Four of these stand between the pole face of a small brake magnet and a fixed steel plate, and their height sets the brake's stroke. Between the two faces lie an armature and a friction disc, each 1.5 thick, plus 0.2 of travel; the armature slides along the piece in a slot 5.3 wide and pushes sideways with about 4.5 N. The magnet has a seat 3.8 across and 1.0 deep at each place, and an M2.5 screw runs from the plate through the middle into the magnet. The joint needs 4,800 a year.

The height must be 1.5 + 1.5 + 0.2 = 3.2, alike on all four, since any error goes straight into the 0.2 travel. Each is turned from bar with its shoulder, and the other end is then faced to length within ±0.02.

303 stainless turns cleanly and is practically non-magnetic, so the post does not lead the magnet's flux into the fixed plate.

The body is 5 across, which leaves the armature's slot 0.3 of play. A spigot 3.7 across and 0.8 long enters the seat. It is 0.2 shorter than the seat is deep, so the shoulder bears and not the spigot's end. The 2.7 bore passes the M2.5 screw and leaves a 0.5 wall in the spigot. That is enough, because the spigot only locates. The outer end has a 0.3 chamfer, which leads the armature on.

CAD program (FreeCAD, mm):

```python
"""Brake post."""

import FreeCAD as App
import Part
from FreeCAD import Vector

EDGE = 0.3
SCREW_HOLE = 2.7
POST_D = 5
POST_SPIGOT = 3.7
POST_SPIGOT_L = 0.8
BRAKE_GAP = 0.2
PLATE_T = 1.5
POST_L = BRAKE_GAP + 2 * PLATE_T


def corners(profile):
    """A turned profile's corners (diameter, z) or (diameter, z, chamfer) as points (radius, 0, z)."""
    points = [Vector(c[0] / 2, 0, c[1]) for c in profile]
    out = []
    for k, (corner, point) in enumerate(zip(profile, points)):
        sides = (points[k - 1], points[(k + 1) % len(points)])
        out += [point + (side - point).normalize() * corner[2] for side in sides] if len(corner) > 2 else [point]
    return out


def half_section(profile):
    points = corners(profile)
    return Part.Face(Part.makePolygon(points + points[:1]))


def post_profile():
    return [(SCREW_HOLE, -POST_SPIGOT_L), (POST_SPIGOT, -POST_SPIGOT_L, 0.2), (POST_SPIGOT, 0), (POST_D, 0), (POST_D, POST_L, EDGE), (SCREW_HOLE, POST_L)]


post = half_section(post_profile()).revolve(Vector(0, 0, 0), Vector(0, 0, 1), 360)

result = post
Part.show(result)
```
